- Closes the top of a drone's tail and houses two satellite antennas.
- Datum: the frame plate's top, midway between the front two of four M3 threads. These lie at x = ±80, y = 0 and 77; y runs to the tail.
- The plate ends at y = 93. It has an opening over the power board, from which warm air rises: x = ±68 from y = -9 to 7, then ±150 to y = 29, narrowing to ±132 at y = 55. The board is coated against water, and its tray drains.
- Antennas: 30 mm across, 12 mm high, edges bevelled by 3 mm, at x = ±160, y = 9, their undersides 34.5 mm up. They need open sky and no metal above them.
- The battery is lifted straight up. It reaches y = -33 within x = ±50, and y = -71 beyond.
- Hinge bolt heads, 14 mm across, at x = ±225, y = -23.
- Rain, sun, daily hosing.
- 30,000 a year.

Antennas need a cover that radio passes and sunlight doesn't spoil, so it is moulded in ASA, 2.5 mm thick.

Most of the hood is only 36 mm high. Over each antenna a dome, 44 mm across, rises 13 mm more, just enough for the antenna to sit against its ceiling. Raising the whole hood instead would only add plastic.

The battery decides the front edge. Between the antennas it is set back to y = -25, 8 mm behind the battery's path, and leans back by 20 degrees, so a pack lifted a little crooked still passes. At the sides two horns reach further forward and cover the plate. At x = 198 they stay 20 mm clear of the hinge bolts.

The four screws sit in sunk wells, 2.5 mm above the plate, so that short screws do. The walls lean by 3 to 10 degrees and release from the mould. An 80 x 8 mm slot in the top lets the warm air out. Rain and hose water get in there too and fall through the plate's opening onto the power board, so the board relies on its coating and its tray's drains, not on this cover.

CAD program (CadQuery, mm):

```python
"""Tail cover, in the aircraft's axes: the brief's datum lies at (0, 515, 239)."""

import math
import cadquery as cq

REAR_Z = 205
CLEVIS = 30
PLATE = 4
SHELL_WALL = 2.5
TAIL_W, TAIL_FRONT, TAIL_BACK, TAIL_H, DOME_AT, DOME_D = 198, 478, 608, 36, (160, 524), 44
SCOOP_W, SCOOP_Y = 156, 490  # the tail cover's front is set back between two horns
TAIL_SCREWS = [(x, y) for x in (-80, 80) for y in (515, 592)]
SIDES = (1, -1)
Y = cq.Vector(0, 1, 0)
Z = cq.Vector(0, 0, 1)


def tan(degrees):
    return math.tan(math.radians(degrees))


def facet(a, b, c, inside):
    """The plane through three points, as a point and its outward normal."""
    a, b, c, inside = (cq.Vector(p) for p in (a, b, c, inside))
    normal = (b - a).cross(c - a).normalized()
    return a, normal * (1 if normal.dot(a - inside) > 0 else -1)


def faceted(facets, inset=0, radius=0, sharp_below=None):
    """The convex body behind planes (point, outward normal), mirrored in x, drawn in by inset, with its edges rounded."""
    body = cq.Workplane("XY").box(2000, 2000, 2000)
    for point, normal in facets:
        point, normal = cq.Vector(point), cq.Vector(normal).normalized()
        for side in SIDES if abs(normal.x) > 1e-6 else (1,):
            out = cq.Vector(side * normal.x, normal.y, normal.z)
            origin = cq.Vector(side * point.x, point.y, point.z) - out * inset
            body = body.cut(cq.Workplane(cq.Plane(origin, normal=out)).rect(6000, 6000).extrude(4000))
    if not radius:
        return body
    edges = body.edges()
    if sharp_below is not None:
        edges = edges.filter(lambda e: e.BoundingBox().zmax > sharp_below)
    return edges.fillet(radius - inset)


PLATE_Z = -CLEVIS - PLATE


def well(body, at, seat, top, d, wall, hole_d, inside):
    """A sunk seat for a screw head, hanging in a shell; inside is the shell's outer body."""
    height = top - seat + wall
    boss = cq.Solid.makeCone(d / 2 + wall, d / 2 + wall + height * tan(1.5), height, cq.Vector(*at, seat - wall))
    depth = top - seat + 5
    bore = cq.Solid.makeCone(d / 2, d / 2 + depth * tan(1.5), depth, cq.Vector(*at, seat))
    hole = cq.Workplane("XY", origin=(*at, seat - wall)).circle(hole_d / 2).extrude(wall)
    return body.union(cq.Workplane(obj=boss).intersect(inside)).cut(cq.Workplane(obj=bore)).cut(hole)


TAIL_Z = REAR_Z - PLATE_Z


def tail_body(inset):
    """A low hood with a sunk middle panel and a dome over each positioning antenna."""
    top, inside = TAIL_Z + TAIL_H, (0, 550, TAIL_Z)
    hood = [
        ((0, 0, TAIL_Z - 20), -Z),
        ((0, 0, top), Z),
        ((0, TAIL_FRONT, TAIL_Z), (0, -1, tan(3))),
        ((0, TAIL_BACK, TAIL_Z), (0, 1, tan(8))),
        ((TAIL_W, 0, TAIL_Z), (1, 0, tan(10))),
        facet((TAIL_W, TAIL_BACK - 56, TAIL_Z), (TAIL_W - 44, TAIL_BACK, TAIL_Z), (TAIL_W - 8, TAIL_BACK - 56, top), inside),
        ((0, TAIL_FRONT + 18, top), (0, -1, 1)),
        ((TAIL_W - 12, TAIL_FRONT, TAIL_Z), (1, -1, tan(8))),
    ]
    scoop = [
        ((0, 0, TAIL_Z - 30), -Z),
        ((0, 0, top + 30), Z),
        ((0, TAIL_FRONT - 30, 0), -Y),
        ((0, SCOOP_Y, TAIL_Z), (0, 1, -tan(20))),
        ((SCOOP_W, 0, TAIL_Z), (1, 0, -tan(5))),
    ]
    panel = [
        ((0, 0, top - 5), -Z),
        ((0, 0, top + 30), Z),
        ((0, TAIL_FRONT - 30, 0), -Y),
        ((0, TAIL_BACK + 30, 0), Y),
        ((60, 0, top - 5), (1, 0, -1)),
    ]
    r = DOME_D / 2 - inset
    dome = [
        (0, top - 12),
        (r + 0.5, top - 12),
        (r - 1, top + 8 - inset / 2),
        (r - 6 + inset / 2, top + 13 - inset),
        (0, top + 13 - inset),
    ]
    body = faceted(hood, inset, 7, TAIL_Z - 10).cut(faceted(panel, -inset)).cut(faceted(scoop, -inset))
    for side in SIDES:
        body = body.union(
            cq.Workplane("XZ", origin=(side * DOME_AT[0], DOME_AT[1], 0))
            .polyline(dome)
            .close()
            .revolve(360, (0, 0, 0), (0, 1, 0))
        )
    return body


outer = tail_body(0)
below = cq.Workplane("XY", origin=(0, 0, TAIL_Z)).rect(2000, 2000).extrude(-100)
cover = outer.cut(tail_body(SHELL_WALL)).cut(below)
for spot in TAIL_SCREWS:
    cover = well(cover, spot, TAIL_Z + SHELL_WALL, TAIL_Z + TAIL_H, 6.6, SHELL_WALL, 3.4, outer)

vent = cq.Workplane("XY", origin=(0, SCOOP_Y + 22, TAIL_Z + 26)).slot2D(80, 8).extrude(TAIL_H - 26)
cover = cover.cut(vent)  # vent

result = cover
```
